Each of the twelve coils in a 200 V servo motor is wound on an insulating bobbin, then pushed onto its stator tooth from outside. We need 144,000 bobbins a year. Radii are from the motor's axis.

- Tooth: 14 mm wide and 36 mm long, with straight flanks from a radius of 59.5 mm, where its shoe begins, to 73 mm, where the yoke's flat closes the slot.
- Neighbouring teeth stand at 30 degrees. A 0.25 mm film lies midway between two coils.
- Coil: 34 turns of 1.6 mm enamelled wire, wound under tension. Its ends must be tied down.
- Nothing may reach more than 35 mm from the middle of the tooth's length.
- It lives in a hot class F winding and must not feed a flame.

PBT with 30% glass, in a V0 grade, stays stiff under winding tension and resists flame. At this volume it is injection moulded.

The bobbin is a tube of 16.6 x 40 mm between two flanges 1.25 mm thick at their middle. Half a degree of draft on each face thins them to between 0.9 and 1 mm at the sides. That leaves 10.9 mm for the coil between radii of 60.8 and 71.7 mm. The flanks are kept to about 1.2 mm, because every tenth there is lost to copper.

The hole is 14.1 mm wide at the outer end and widens by half a degree a side toward the axis. That is the end which meets the tooth first, and the same taper frees the core. Lengthwise there is 0.4 mm of play at each end, to clear the corner fillets.

The flanges stay inside the slot's 15-degree boundary, so neighbours and film fit between them. They reach 30 mm from the middle. On the outer one, a post at each end runs on to 33 mm, to tie the leads to.

The model, in CadQuery:

```python
"""Insulator. A bobbin. Its x runs along the stack, and its tooth points to -y."""

import math
import cadquery as cq

DRAFT = 1
STACK = 36
TEETH = 12
STATOR_R = 82
TOOTH_HALF, SHOE_BACK, YOKE_FACE = 7, 59.5, 73
LINER, LINER_CAP, LINER_RIM, LINER_DRAFT, LINER_FILLET = 1.25, 2, 12, 0.5, 0.6
LINER_PLAY, LINER_END_PLAY = 0.05, 0.4  # at the ends it clears the fillets
TIE_POST = 15
SEPARATOR = 0.25


def slope(length, draft=DRAFT):
    return abs(length) * math.tan(math.radians(draft))


def outline(*corners):
    """A polygon; a corner's third number is its radius."""
    points = [c[:2] for c in corners]
    flat = cq.Sketch().polygon([*points, points[0]])
    for radius in sorted({c[2] for c in corners if len(c) == 3}):
        spots = [c[:2] for c in corners if c[2:] == (radius,)]
        flat = (
            flat.reset()
            .vertices()
            .filter(lambda v: any(math.dist((v.X, v.Y), spot) < 1e-4 for spot in spots))
            .fillet(radius)
        )
    return flat.reset()


def slot_side(r):
    """How far a coil may reach beside its tooth's middle, at that distance along the tooth."""
    return slope(r, 180 / TEETH) - SEPARATOR / 2 - 0.03


LINER_IN, LINER_OUT = SHOE_BACK + LINER_PLAY, YOKE_FACE - LINER_PLAY
LINER_SIDE, LINER_END = TOOTH_HALF + LINER_PLAY + LINER, STACK / 2 + LINER_CAP
COIL_OUT = LINER_OUT - LINER


def tooth_room():
    """Through the bobbin; it widens toward the end that goes onto the tooth first."""
    wider = slope(LINER_OUT - LINER_IN, LINER_DRAFT)
    mouth = (
        cq.Sketch()
        .rect(STACK + 2 * (LINER_END_PLAY + wider), 2 * (TOOTH_HALF + LINER_PLAY + wider))
        .vertices()
        .fillet(LINER_FILLET + wider)
        .reset()
    )
    return (
        cq.Workplane("XZ", origin=(0, -LINER_IN, 0))
        .placeSketch(mouth)
        .extrude(LINER_OUT - LINER_IN, taper=LINER_DRAFT)
    )


corner, end = LINER_END - slope(LINER_SIDE), STACK / 2 + LINER_RIM
insulator = (
    cq.Workplane("XZ", origin=(0, -LINER_IN - LINER / 2, 0))
    .placeSketch(outline((LINER_END, 0), (corner, LINER_SIDE, 1.5), (-corner, LINER_SIDE, 1.5), (-LINER_END, 0)))
    .extrude(LINER_OUT - LINER_IN - LINER)
)

post = [(STACK / 2 + TIE_POST, 0), (STACK / 2 + TIE_POST - 0.05, 2, 1), (end, 2.2)]  # to tie the leads to
for r, tip in ((LINER_IN, [(end, 0)]), (COIL_OUT, post)):
    half = slot_side(r) - 0.05
    side = [*tip, (end - slope(half - 5), half - 5, 3), (end - 5, half, 3)]
    flange = (
        cq.Workplane("XY", origin=(0, -r - LINER / 2, 0))
        .rect(2 * STACK, LINER)
        .extrude(half + 1, taper=LINER_DRAFT)
    )
    shape = (
        cq.Workplane("XZ")
        .placeSketch(outline(*side, *[(-c[0], *c[1:]) for c in side[::-1]]))
        .extrude(STATOR_R)
    )
    insulator = insulator.union(flange.intersect(shape))

insulator = (
    insulator.edges("not |Y")
    .filter(lambda e: abs(e.Center().x) < LINER_END + 0.1 and 0.1 < e.Center().z < LINER_SIDE + 0.1)
    .fillet(LINER_FILLET)
    .mirror("XY", union=True)
    .cut(tooth_room())
)

result = insulator
```
